- Top platform of a small rocket. It carries a 25 kg payload on four feet, through landings of up to 5 g.
- Datum: the vehicle's axis; angles run anticlockwise from above.
- Below it: four posts (M6) at radius 378.6, at 65°, 155°, 245° and 335°; three tank lugs (M12) at radius 178, at 30°, 150° and 270°, reaching from radius 133 to 198. Lifting rings clamp it to these lugs, and a 19 kN tether pull goes straight through.
- The tank's crown comes up through it, 197 mm across at the underside.
- Two gas-bottle holders hang from M6 screws at radius 406, 9.9° either side of 65° and 245°.
- A small aluminium tab, 16 mm wide and 6.35 mm thick, is welded to the outer edge at 264°. It holds the clamp of a helium pipe.
- On top: an aerial mast (M6) at radius 200, 335°; two jet blocks, each on two M4 screws at 320 mm along the 155° and 335° lines, 17 mm to either side; a junction box (two M5) 177 mm out at 303°, 22 mm to either side.
- One a year. Every gram counts.

Nearly everything bolts to a flat face, so the deck is one laser-cut 6061-T6 plate, 4.76 mm thick. That is enough for the M4 threads to be cut straight into it.

I keep metal only where something is fastened. An inner ring from radius 155 to 205 bears on the three lugs and leaves the tank's crown 57 mm of room. A rim from 345 to 390 takes the posts. Four spokes join them on the posts' own lines. They are 50 mm wide because the jet screws lie 17 mm off the middle, which leaves 6 mm of metal beside each hole. The four windows between have 25 mm corner radii.

The bottle screws lie outside the rim, so each gets a rounded ear 26 mm wide. The payload's feet get M6 holes at radius 362, 22.5° from two of the posts and clear of the jets. The rim there needs a load test at 5 g, with the pipe's tab welded on: that weld lies about 30 mm from the payload hole at 267.5° and softens the plate around it.

The part in CadQuery (millimetres):

```python
"""Deck."""

import math
import cadquery as cq


def sin(angle):
    return math.sin(math.radians(angle))


def cos(angle):
    return math.cos(math.radians(angle))


CLEAR = {3: 3.4, 4: 4.5, 5: 5.5, 6: 6.6, 8: 8.2, 12: 13}
DECK_LUG_ANGLES = (30, 150, 270)
DECK_LUG_R = 178
RING_OUT = 390
RING_T = 4.76
TRUSS_BAYS = 8
TRUSS_START = 42.5
BAY = 360 / TRUSS_BAYS
LOX_LUG_ANGLES = [TRUSS_START + 90 * k for k in range(4)]
POST_ANGLES = [angle + BAY / 2 for angle in LOX_LUG_ANGLES]
WRAP_R = 385
POST_D = 12.7
POST_R = WRAP_R - POST_D / 2 - 0.02
DECK_HOLE_R, DECK_WINDOW, DECK_SPOKE = 155, (205, 345), 50
PAYLOAD_R = 362
BOTTLE_ANGLES = (245, 65)
SADDLE_SCREW = (400, 70)
JUNCTION_PITCH = 22
DECK_JUNCTION_AT = (177, 303)
MAST_AT = (200, 335)
JET_R = 335
JET_SCREWS = [(-15, 17), (-15, -17)]


def turned_points(points, angles):
    return [(x * cos(a) - y * sin(a), x * sin(a) + y * cos(a)) for a in angles for x, y in points]


SADDLE_HOLES = turned_points([SADDLE_SCREW, (SADDLE_SCREW[0], -SADDLE_SCREW[1])], BOTTLE_ANGLES)
POST_HOLES = turned_points([(POST_R, 0)], POST_ANGLES)
JET_ANGLES = [angle - 90 for angle in BOTTLE_ANGLES]
JET_HOLES = turned_points([(JET_R + x, y) for x, y in JET_SCREWS], JET_ANGLES)
PAYLOAD_HOLES = turned_points([(PAYLOAD_R, 0)], [angle + s * BAY / 2 for angle in BOTTLE_ANGLES for s in (1, -1)])  # beside two posts, and out of the jets' way
HOIST_HOLES = turned_points([(DECK_LUG_R, 0)], DECK_LUG_ANGLES)
MAST_HOLES = turned_points([(MAST_AT[0], 0)], MAST_AT[1:])
DECK_JUNCTION_HOLES = turned_points([(DECK_JUNCTION_AT[0], s * JUNCTION_PITCH) for s in (1, -1)], DECK_JUNCTION_AT[1:])


def saddle_ear(x, y):
    return (
        cq.Workplane("XY")
        .center(math.hypot(x, y) - 20, 0)
        .slot2D(40 + 26, 26)
        .extrude(RING_T)
        .rotate((0, 0, 0), (0, 0, 1), math.degrees(math.atan2(y, x)))
    )


# four windows, drawn with the spokes along x and y, then turned to the posts
spokes = (
    cq.Workplane("XY")
    .rect(2 * RING_OUT, DECK_SPOKE)
    .extrude(RING_T)
    .union(cq.Workplane("XY").rect(DECK_SPOKE, 2 * RING_OUT).extrude(RING_T))
)
windows = (
    cq.Workplane("XY")
    .circle(DECK_WINDOW[1])
    .circle(DECK_WINDOW[0])
    .extrude(RING_T)
    .cut(spokes)
    .edges("|Z")
    .fillet(25)
    .rotate((0, 0, 0), (0, 0, 1), POST_ANGLES[0])
)

deck = cq.Workplane("XY").circle(RING_OUT).circle(DECK_HOLE_R).extrude(RING_T)
for x, y in SADDLE_HOLES:
    deck = deck.union(saddle_ear(x, y))
deck = deck.cut(windows)

result = (
    deck.faces(">Z")
    .workplane(origin=(0, 0, RING_T))
    .pushPoints(POST_HOLES + SADDLE_HOLES + MAST_HOLES)
    .hole(CLEAR[6])
    .pushPoints(PAYLOAD_HOLES)
    .hole(CLEAR[6])  # for the payload's M6 bolts
    .pushPoints(DECK_JUNCTION_HOLES)
    .hole(CLEAR[5])
    .pushPoints(HOIST_HOLES)
    .hole(CLEAR[12])
    .pushPoints(JET_HOLES)
    .hole(4)  # M4
)
```
